- Closes the top of a single-acting lift cylinder, guides its rod and stops its piston at full stroke.
- Datum: the top face of the cylinder's collar, 74 mm in diameter, with four M6 threads on a 62 mm circle.
- Tube: 40 H8 bore. Its mouth lies 6 mm below the datum and opens to 43 mm over its last 5 mm.
- Rod: 30 mm, hard-chromed, moving at 58 mm/s.
- The piston must stop with its top 40 mm below the datum. At the relief valve's 170 bar it arrives with 21.4 kN.
- A press-in wiper, 30 x 38 x 7, keeps dirt off the rod.
- The room above the piston must breathe, and drain any leaked oil, through an M5 hose union with a 2.5 mm bore at the side.
- 400 needed each year.

Guiding, stopping and breathing can all sit in one turned piece. I use continuously cast iron bar, because it runs well on a chromed rod with only a film of oil and needs no separate bush.

A 40 mm spigot, 39.94 in diameter, reaches down the tube, and its end is the piston's stop. The 30.08 bore guides the rod over almost 50 mm. Spigot and bore are cut in one set-up so that they stay concentric. The 74 mm flange is 18 thick, with room for the 7 mm wiper seat and the side port. At the stop, four M6 screws share 21.4 kN: 5.4 kN each, or 266 MPa.

For breathing, a 4 mm wide slot is broached along the bore to a radius of 16.5. With the rod in place, its 6.2 mm² is more than the union's 4.9, so it doesn't throttle. A radial 4.2 mm hole, tapped M5, meets it in the flange. The wiper's seat is wider than the slot, so the wiper closes the slot's top.

The side port opens on a flat, 12 mm wide and 0.5 mm deep, that is milled over the flange's full height. The union seals under its 10 mm hexagon; the flange's round side alone would fall away by 0.3 mm at the hexagon's edges, and oil could weep out. The flat leaves 7.5 mm of thread.

The model, in CadQuery:

```python
"""Cylinder gland."""

import cadquery as cq

CLEAR = {3: 3.4, 4: 4.5, 5: 5.5, 6: 6.6, 8: 9, 10: 11, 12: 13.5, 16: 17.5}  # ISO 273 clearance holes

BORE_D = 40
ROD_D = 30
GLAND_SPIGOT = 40
GLAND_FLANGE = 18
COLLAR_D = 74
LEAK_Z = 6
LEAK_THREAD = (5, 4.2, 8)
LEAK_FLAT = 0.5  # depth; makes the flat 12 wide
GLAND_BOLTS = (62, 4, 45)  # pitch circle, count, start angle
WIPER = (38, 7)
BREATHER_D = 4
BREATHER_R = 16.5

# (radius, z) corners
GLAND_OUTSIDE = [
    (BORE_D / 2 - 1, -GLAND_SPIGOT),
    (BORE_D / 2 - 0.03, 1 - GLAND_SPIGOT),
    (BORE_D / 2 - 0.03, 0),
    (COLLAR_D / 2, 0),
    (COLLAR_D / 2, GLAND_FLANGE - 1),
    (COLLAR_D / 2 - 1, GLAND_FLANGE),
]
GLAND_BORE = [
    (ROD_D / 2 + 0.8, -GLAND_SPIGOT),
    (ROD_D / 2 + 0.04, 1.5 - GLAND_SPIGOT),
    (ROD_D / 2 + 0.04, GLAND_FLANGE - WIPER[1]),
    (WIPER[0] / 2, GLAND_FLANGE - WIPER[1]),
    (WIPER[0] / 2, GLAND_FLANGE - 1),
    (WIPER[0] / 2 + 0.5, GLAND_FLANGE),
]

body = (
    cq.Workplane("XZ")
    .polyline([*GLAND_OUTSIDE, *reversed(GLAND_BORE)])
    .close()
    .revolve(360, (0, 0, 0), (0, 1, 0))
)

bolt_circle, bolt_count, bolt_start = GLAND_BOLTS
bolt_holes = (
    cq.Workplane("XY")
    .polarArray(bolt_circle / 2, bolt_start, 360, bolt_count)
    .circle(CLEAR[6] / 2)
    .extrude(GLAND_FLANGE)
)

# leads from the room above the piston to the leak-off port; the wiper closes its top
breather = (
    cq.Workplane("XY", origin=(0, 0, -GLAND_SPIGOT))
    .box(BREATHER_R, BREATHER_D, GLAND_SPIGOT + GLAND_FLANGE, centered=(False, True, False))
)

thread_d, drill_d, thread_depth = LEAK_THREAD
leak_drill = cq.Workplane("YZ", origin=(0, 0, LEAK_Z)).circle(drill_d / 2).extrude(COLLAR_D)
leak_thread = (
    cq.Workplane("YZ", origin=(COLLAR_D / 2 - thread_depth, 0, LEAK_Z))
    .circle(thread_d / 2)
    .extrude(COLLAR_D / 2 + thread_depth)
)

# the union's hexagon seals on this flat
leak_flat = (
    cq.Workplane("XY", origin=(COLLAR_D / 2 - LEAK_FLAT, 0, 0))
    .box(COLLAR_D / 2, COLLAR_D, GLAND_FLANGE, centered=(False, True, False))
)

result = (
    body.cut(bolt_holes)
    .cut(breather)
    .cut(leak_drill)
    .cut(leak_thread)
    .cut(leak_flat)
)
```
